A hollow shaft in a robot's wrist drive is turned by this gear. The driving pinion has 17 teeth of module 2, is 20 mm long, and runs 70 mm from the shaft's axis. The shaft is 25.01 mm in diameter with a 30 mm shoulder in front, and carries a low key 8 mm wide, 16 mm long with round ends, standing 2 mm proud. Another gear turns 5 mm ahead of that shoulder's face, and the pinion's teeth reach 1 mm ahead of it. The chamber round the gear is 118 mm in diameter. Opposite the pinion a 25 mm shaft passes the gear, also 70 mm from the axis. A circlip groove behind the gear will be cut to suit its width. The gear passes up to 50 Nm, both ways, in oil. Make 60 a year.

At 70 mm centres a module 2 pair has 70 teeth in all, so this gear gets 53. Its tips measure 110 mm and clear the chamber by 4 mm, and the shaft opposite the pinion by 2.5 mm. I make it 18 mm wide: the 20 mm pinion then covers it even if the two sit 1 mm out of line.

The teeth push with 50 / 0.053 = 940 N, which is modest. The key is the tighter spot. At the shaft's surface 50 Nm makes 4 kN on a flat only 8 × 2 mm, or 250 MPa. That calls for 42CrMo4 in the body, and I bore it to 24.99 mm so that a light press fit shares the torque and stops the key from working loose.

The blank is a plain turned disc. Lightening holes would save little on about 1.2 kg. The keyway is broached, the teeth hobbed and induction hardened, and the bore ground.

CAD program (FreeCAD, mm):

```python
"""The gear on the hollow shaft. Its rear face lies on z = 0; its front face, at z = 18, meets the shaft's shoulder."""

import math
import FreeCAD as App
import Part
from FreeCAD import Vector

Z = Vector(0, 0, 1)
TIGHT = 0.01  # goes onto a shaft, and comes off a bore, that takes a bearing or a gear
MODULE, WHEEL, WIDTH = 2, 53, 18
BACKLASH = 0.12
KEY_W, KEY_H, KEY_SUNK = 8, 5, 3  # DIN 6885-3 A, for a hollow shaft
KEY_RISE = KEY_H - KEY_SUNK + 0.3
WHEEL_BORE = 25
EDGE = 0.5


def polar(r, angle):
    return r * math.cos(math.radians(angle)), r * math.sin(math.radians(angle))


def half_tooth(module, teeth, r, backlash):
    """Half the angle that an involute tooth of 20 degrees takes up at radius r."""
    pitch, pressure = module * teeth / 2, math.radians(20)
    roll = math.acos(min(pitch * math.cos(pressure) / r, 1))
    return (math.pi * module / 2 - backlash) / (2 * pitch) + math.tan(pressure) - pressure - math.tan(roll) + roll


def tooth_line(module, teeth, z, tip, backlash=BACKLASH):
    """The outline of a spur gear with a tooth on +x."""
    root = module * teeth / 2 - 1.25 * module
    middle = (root + tip) / 2

    def spot(r, side, tooth):
        angle = 360 * tooth / teeth + side * math.degrees(half_tooth(module, teeth, r, backlash))
        return Vector(*polar(r, angle), z)

    edges = []
    for k in range(teeth):
        edges += [
            Part.Arc(spot(root, -1, k), spot(middle, -1, k), spot(tip, -1, k)).toShape(),
            Part.LineSegment(spot(tip, -1, k), spot(tip, 1, k)).toShape(),
            Part.Arc(spot(tip, 1, k), spot(middle, 1, k), spot(root, 1, k)).toShape(),
            Part.LineSegment(spot(root, 1, k), spot(root, -1, k + 1)).toShape(),
        ]
    return Part.Wire(edges)


def keyway(d, w, rise, width):
    """A key's room on the +x side of a bore."""
    return Part.makeBox(d / 2 + rise, w, width, Vector(0, -w / 2, 0))


# The outer seam lies in a tooth gap, the bore's seam in the keyway
blank = Part.makeCylinder(MODULE * (WHEEL + 2) / 2, WIDTH).rotated(Vector(0, 0, 0), Z, 180)
blank = blank.cut(Part.makeCylinder((WHEEL_BORE - TIGHT) / 2, WIDTH))
blank = blank.makeChamfer(EDGE, [e for e in blank.Edges if isinstance(e.Curve, Part.Circle)])
blank = blank.cut(keyway(WHEEL_BORE, KEY_W, KEY_RISE, WIDTH))

# The teeth reach past the blank, which gives them their tips
teeth = Part.Face(tooth_line(MODULE, WHEEL, 0, MODULE * (WHEEL / 2 + 1.1))).extrude(Z * WIDTH)

result = blank.common(teeth)
Part.show(result)
```
